Turned by hand, this part sets the plate height of a microplate sealer by drawing a sliding bar 60 mm along the track, and it must hold the setting by itself against a pull of 58 N. It runs through an end block 43 mm thick; in mm inward from the block's outer face, a bronze bush with a 12.02 bore has its 20 mm flange at 3, in a recess of 21 mm, and the bar's brass nut, M10 x 1.5 and 20 long, travels between 52 to 72 and 112 to 132. Outside the block sits a knob with a 6 mm bore, 13 deep; the bar's own slope comes as near as 139.8 when it is drawn in, the end is wiped with 70% ethanol, and 80 are needed a year.

Bearing, thread and knob share one axis, so the screw is turned in one piece, 148 mm long, from 303 stainless, which stands ethanol uncoated.

It goes in from outside, so its diameters step down inward. An 18 mm collar takes the pull on the bush's flange, an 11.95 mm journal runs in the bore, and the 10 mm thread passes through it. A 9 mm groove just behind the block takes a clip 1.1 mm thick, which stops the screw from coming out when the bar is pushed back.

The thread is 84 mm long: 60 mm of travel, 20 mm of nut and 2 mm over at each end. The screw ends 134 mm from the block's face, short of the bar's slope.

At 1.5 mm pitch the travel takes 40 turns. The lead angle is about 3 degrees, well below the friction angle of steel in brass, so the setting holds. A 5.95 mm stub carries the knob.

The model, in CadQuery:

```python
"""Height screw. z runs inward from the collar's outer face, which stands 1 mm outside the end block's outer face."""

import cadquery as cq

KNOB_SHAFT = 5.95
END_T = 43
KNOB_BORE = 13


def turned(*steps, start=0, edge=0.4):
    """A round piece along z from its steps (diameter, length), both ends chamfered."""
    piece = cq.Workplane("XY")
    for d, length in steps:
        piece = piece.union(
            cq.Workplane("XY", origin=(0, 0, start)).circle(d / 2).extrude(length)
        )
        start += length
    return piece.faces("<Z or >Z").edges().chamfer(edge)


screw = turned(
    (KNOB_SHAFT, KNOB_BORE),
    (18, 4),
    (11.95, END_T - 2.7),
    (9, 1.15),
    (11.95, 2.55),
    (10, 87),
    start=-KNOB_BORE,
)

result = screw
```
